Please design the right wall of a small walking robot's trunk. It carries an arm and a leg. Datum: trunk's middle plane, hip turning axis, underside; mm.

- Arm horn, on the outer face 47.5 out: 10.5 forward, 68 up; spigot 9.35, four 2 mm screws on a 16 circle.
- Hip servo, standing inside, shaft down: 28 out; boss 9; M2 threads 7.2 either side, 8.5 behind and 29.5 ahead. The leg's thrust ring slides beneath it.
- Battery tray's M2 nuts: 13 out, 10.5 behind; 19 out, 18.5 behind. Its cable grommet, for a 24 x 9 slot, sits at the datum; the lower lip, 25.4 x 10.4, hangs 1 below the tray.
- Battery, 125 g, 32 x 32: stands 1.5 up on this wall's floor and its twin's, centred on the middle plane, 12 to 44 ahead.
- Top plate, underside 86.5 up: screws 40.5 out, 15 ahead and 18.5 behind.
- Back plate, 28 behind: screws 40.5 out; 10, 21, 53 and 70.5 up.
- Chest cover: M2.5 screw 27 ahead, 48 up; M3 screw 11 behind, 8.5 up.

Each servo stalls at 1.03 N m. 500 a year, indoors.

One folded piece can meet all these faces, so I cut it from 1.5 mm aluminium 5052 and bend three flanges inward: a floor for the hip servo, and 12 mm wide strips for top and back. All three end before the corners, so the bends never run into each other.

The arm's stall torque reaches the wall through four screws: 1.03 N m / (4 x 8 mm) = 32 N each, or 11 MPa on the edge of a hole in this sheet. That leaves ample reserve.

The floor runs in to 8 mm from the middle plane, which takes in the hip servo, the tray's screws and 8 mm of the battery's foot. It is notched round the cable grommet. Its underside stays flat for the ring to slide on.

Sheet this thin holds no useful M2 thread, so the top and back strips and the chest's two points have 4.2 mm holes for self-clinching nuts. A 35 x 34 mm window with 5 mm corners lightens the wall below the shoulder.

CAD program (FreeCAD, mm):

```python
"""Right side."""

import FreeCAD as App
import Part
from FreeCAD import Vector
from math import cos, degrees, radians, sin, tan

T = 1.5
BEND = 2 * T                 # a square bend, from the outer face to where the flat begins
M2_CLEAR = 2.2
CLINCH_HOLE = 4.2
CASE_X, CASE_Y = (-8.5, 29.5), 7.2                   # screw holes
CASE_HOLES = [(x, s * CASE_Y) for x in CASE_X for s in (-1, 1)]
HORN_CIRCLE = 8
CENTRE_HOLE = 9.5
SHOULDER_Y, SHOULDER_Z = -10.5, 68
YAW_X = 28
SIDE, TRUNK_HIGH, TRUNK_FRONT, TRUNK_BACK = 47.5, 88, -22, 28
FLOOR_FRONT, FLOOR_IN, FLANGE_IN = -42, 8, 35.5
FRAME_X = 40.5                                       # screws of top and back
TOP_SCREW_Y, BACK_SCREW_Z = (-15, 18.5), (10, 70.5)
GUIDE_AT = (-27, 48)
THUMB_AT = (11, 8.5)
TRAY_SCREWS = [(s * x, y) for s in (-1, 1) for x, y in ((13, 10.5), (19, 18.5))]
LOOM_SLOT = (24, 9)                                  # grommet of the legs' leads, between the yaw axes
COVER_SCREW_Z = (21, 53)
X, Y, Z = Vector(1, 0, 0), Vector(0, 1, 0), Vector(0, 0, 1)


def outline(*marks):
    """A plate from its corners, counter-clockwise: (x, y) or (x, y, corner radius)."""
    points = [Vector(m[0], m[1], 0) for m in marks]
    corners = []
    for i, mark in enumerate(marks):
        radius = mark[2] if len(mark) > 2 else 0
        back = (points[i - 1] - points[i]).normalize()
        ahead = (points[(i + 1) % len(points)] - points[i]).normalize()
        half = back.getAngle(ahead) / 2
        setback = radius / tan(half)
        middle = points[i] + (back + ahead).normalize() * (radius / sin(half) - radius)
        corners.append((radius, points[i] + back * setback, middle, points[i] + ahead * setback))
    edges = []
    for (radius, start, middle, end), following in zip(corners, corners[1:] + corners[:1]):
        if radius:
            edges.append(Part.Arc(start, middle, end).toShape())
        edges.append(Part.LineSegment(end, following[1]).toShape())
    return Part.Face(Part.Wire(edges)).extrude(Z * T)


def slot(length, width):
    r = width / 2
    a = length / 2 - r
    edges = [Part.Arc(Vector(a, -r, 0), Vector(a + r, 0, 0), Vector(a, r, 0)).toShape(),
             Part.LineSegment(Vector(a, r, 0), Vector(-a, r, 0)).toShape(),
             Part.Arc(Vector(-a, r, 0), Vector(-a - r, 0, 0), Vector(-a, -r, 0)).toShape(),
             Part.LineSegment(Vector(-a, -r, 0), Vector(a, -r, 0)).toShape()]
    return Part.Face(Part.Wire(edges)).extrude(Z * T)


def fold(start, end, first, second):
    """A bend about the line start-end; first and second point from that line to the two flats that it joins."""
    start, end = Vector(*start), Vector(*end)
    section = Part.Face(Part.makePolygon([start + first * T, end + first * T, end + first * BEND,
                                          start + first * BEND, start + first * T]))
    return section.revolve(start, first.cross(second), degrees(first.getAngle(second)))


def horn_points(turn=0):
    return [(HORN_CIRCLE * cos(radians(a + turn)), HORN_CIRCLE * sin(radians(a + turn))) for a in range(0, 360, 90)]


def horn_holes(at=(0, 0), turn=0):
    """Servo horn face: four M2 on a 16 circle round the hole that fits over its spigot."""
    screws = [(at[0] + x, at[1] + y) for x, y in horn_points(turn)]
    return round_holes([at], CENTRE_HOLE) + round_holes(screws)


def round_holes(points, d=M2_CLEAR):
    return [Part.makeCylinder(d / 2, T, Vector(x, y, 0)) for x, y in points]


YAW_HOLES = [(YAW_X + y, -x) for x, y in CASE_HOLES]


def make_left_side():
    """Side wall with the floor for its hip servo and flanges for top and back"""
    wall, top, back = SIDE - BEND, TRUNK_HIGH - T, TRUNK_BACK - BEND
    ends, rear = back - T, (BEND + T, top - BEND - T)

    side = outline((FLOOR_FRONT, BEND), (back, BEND), (back, top - BEND), (TRUNK_FRONT, top - BEND), (TRUNK_FRONT, 56, 2), (FLOOR_FRONT, 52, 4))
    side = side.cut(horn_holes((SHOULDER_Y, SHOULDER_Z), 45)
                    + round_holes([GUIDE_AT, THUMB_AT], CLINCH_HOLE)
                    + [outline((-18, 16, 5), (17, 16, 5), (17, 50, 5), (-18, 50, 5))])
    # x of the drawing along Y, y along Z
    side.Placement = App.Placement(X * (SIDE - T), App.Rotation(Vector(1, 1, 1), 120))

    folds = [fold((wall, FLOOR_FRONT, BEND), (wall, ends, BEND), X, Z * -1),
             fold((wall, TRUNK_FRONT + 2, top - BEND), (wall, ends, top - BEND), X, Z),
             fold((wall, back, rear[0]), (wall, back, rear[1]), X, Y)]

    floor = outline((wall, FLOOR_FRONT), (wall, ends), (FLOOR_IN, ends, 2), (FLOOR_IN, FLOOR_FRONT, 2))
    floor = floor.cut([slot(LOOM_SLOT[0] + 2.4, LOOM_SLOT[1] + 2.4)]
                      + round_holes(YAW_HOLES + TRAY_SCREWS[2:])
                      + round_holes([(YAW_X, 0)], CENTRE_HOLE))

    top_flange = outline((wall, TRUNK_FRONT + 2), (wall, ends), (FLANGE_IN, ends, 2), (FLANGE_IN, TRUNK_FRONT + 2, 2))
    top_flange = top_flange.cut(round_holes([(FRAME_X, y) for y in TOP_SCREW_Y], CLINCH_HOLE))
    top_flange.Placement = App.Placement(Z * (top - T), App.Rotation())

    back_flange = outline((wall, rear[0]), (wall, rear[1]), (FLANGE_IN, rear[1], 2), (FLANGE_IN, rear[0], 2))
    back_flange = back_flange.cut(round_holes([(FRAME_X, z) for z in BACK_SCREW_Z + COVER_SCREW_Z], CLINCH_HOLE))
    back_flange.Placement = App.Placement(Y * TRUNK_BACK, App.Rotation(X, 90))

    return side.fuse(folds + [floor, top_flange, back_flange]).removeSplitter()


result = make_left_side().mirror(Vector(0, 0, 0), X)
Part.show(result)
```
